Under the carrier, the front end of the upper inner scissor frame slides along two channels. I need the cross axle that joins the frame's two arms and carries a plastic slide block at each end.

From the centreline outward on each side: the arm, a tube, lies from 99 to 124 mm and has 25.2 mm holes through both walls. The slide block is 16 mm thick with a 20 mm bore and sits from 160 to 176 mm. The channel's wall is at 177 mm, and the axle must not rub on it. The blocks tilt on the axle by about 53° over the lift's travel and are held endways only by axle and wall.

The greatest load comes with the lift raised and full: 2.1 kN on each block. There is one per trolley, so 100 a year.

The arms' holes suggest 25 mm bright bar, which needs no turning over most of its length. S355 welds straight into the tubes.

The block's load acts 44 mm outside the arm: 2100 x 44 = 92 N m, or 60 MPa in a 25 mm bar. That is comfortable, so a thicker axle would only weaken the arms with bigger holes.

Each end is turned down to 19.8 mm, which lets the block tilt freely in its 20 mm bore. The pressure on the plastic is about 7 MPa. The shoulder stands 0.3 mm short of the block's inner face and keeps it from wandering inward. The overall length is 350 mm: each end stops 1 mm inside the block's outer face, so only plastic can touch the channel's wall. A 1 mm chamfer leads the blocks on.

CAD program (OpenSCAD, mm):

```openscad
// Upper slide axle.

$fn = 96;

T = 3;
PIN_D = 20;
SLIDE_AXLE_D = 25;
BLOCK_SIDE_PLAY = 1;
BLOCK_T = 16;
CARRIER_HALF = 180;
UPPER_BLOCK_X = CARRIER_HALF - T - BLOCK_SIDE_PLAY - BLOCK_T;
block_x = UPPER_BLOCK_X;

pin_r = PIN_D / 2 - 0.1;
pin_half = block_x + BLOCK_T - 1;
chamfer = 1;

module chamfered_pin(r, h, c) {
    rotate_extrude()
        polygon([
            [0, -h / 2],
            [r - c, -h / 2],
            [r, -h / 2 + c],
            [r, h / 2 - c],
            [r - c, h / 2],
            [0, h / 2]
        ]);
}

union() {
    cylinder(d = SLIDE_AXLE_D, h = 2 * (block_x - 0.3), center = true);
    chamfered_pin(pin_r, 2 * pin_half, chamfer);
}
```
